Used pipette tips are pushed off by the outermost tube of the nose, which a spring drives downward.

Heights are from the head's underside; everything is on the pipette axis.

- Inside it runs a steel sleeve 6 mm across, which moves 1 mm on its own.
- Below that sleeve, ten 1 mm balls centred at z -75.35 lock the tip. If the lock closes with no tip on, they stand out to 6.63 mm diameter, with the ejector at rest around them.
- The lower end stands at z -78.5 at rest and pushes on the tip's rim, a ring from 6.4 to 7.6 mm diameter.
- An arm with a 7.25 mm bore holds the upper end, between z -17.5 and -14.5.
- The arm's spring force is up to 13 N, acting 11.5 mm off the axis.
- Stroke 6.5 mm.
- The nose must enter tubes with a 14 mm bore.
- 300 pieces a year, for a laboratory device.

This is a long, thin, light tube, so I turn it from 6061 bar and anodise it black.

At 8 mm outside it covers the tip's rim and leaves 3 mm all round in the narrowest tube. The bore is 6.15 mm, a free fit on the inner sleeve. At 64 mm the piece is over ten bore diameters long, so it is drilled from both ends and the holes meet in the middle. The lowest 4.5 mm are opened to 6.8 mm for the balls.

The balls reach 6.63 mm, and the piece can sit 0.075 mm off centre, so they need 6.78 mm: an opening of 6.6 mm would be 0.18 mm too tight. The end face still overlaps the rim by 0.4 mm all round: 13 N on 9 mm² is 1.4 MPa.

The top 3 mm are turned down to 7.2 mm and bonded into the arm, whose underside rests on the step. The spring's offset bends this neck with 13 x 11.5 = 150 Nmm. Its section modulus is 17 mm³, so the stress is only 9 MPa.

CAD program (CadQuery, mm):

```python
"""Eject sleeve. z = 0 is its lower end, which stands at z -78.5 from the head's underside."""

import cadquery as cq

SLEEVE_D = 6
ARM_T = 3
EJECT_D = 8
EJECT_NECK = 7.2
EJECT_Z = (-78.5, -14.5)
EJECT_L = EJECT_Z[1] - EJECT_Z[0]

sleeve = (
    cq.Workplane("XY")
    .circle(EJECT_D / 2)
    .extrude(EJECT_L - ARM_T)
    .faces(">Z")
    .workplane()
    .circle(EJECT_NECK / 2)
    .extrude(ARM_T)
    .faces("<Z")
    .workplane()
    .cboreHole(SLEEVE_D + 0.15, 6.8, 4.5)  # the wide end clears the balls, which stand out to 6.63
)

result = sleeve
```
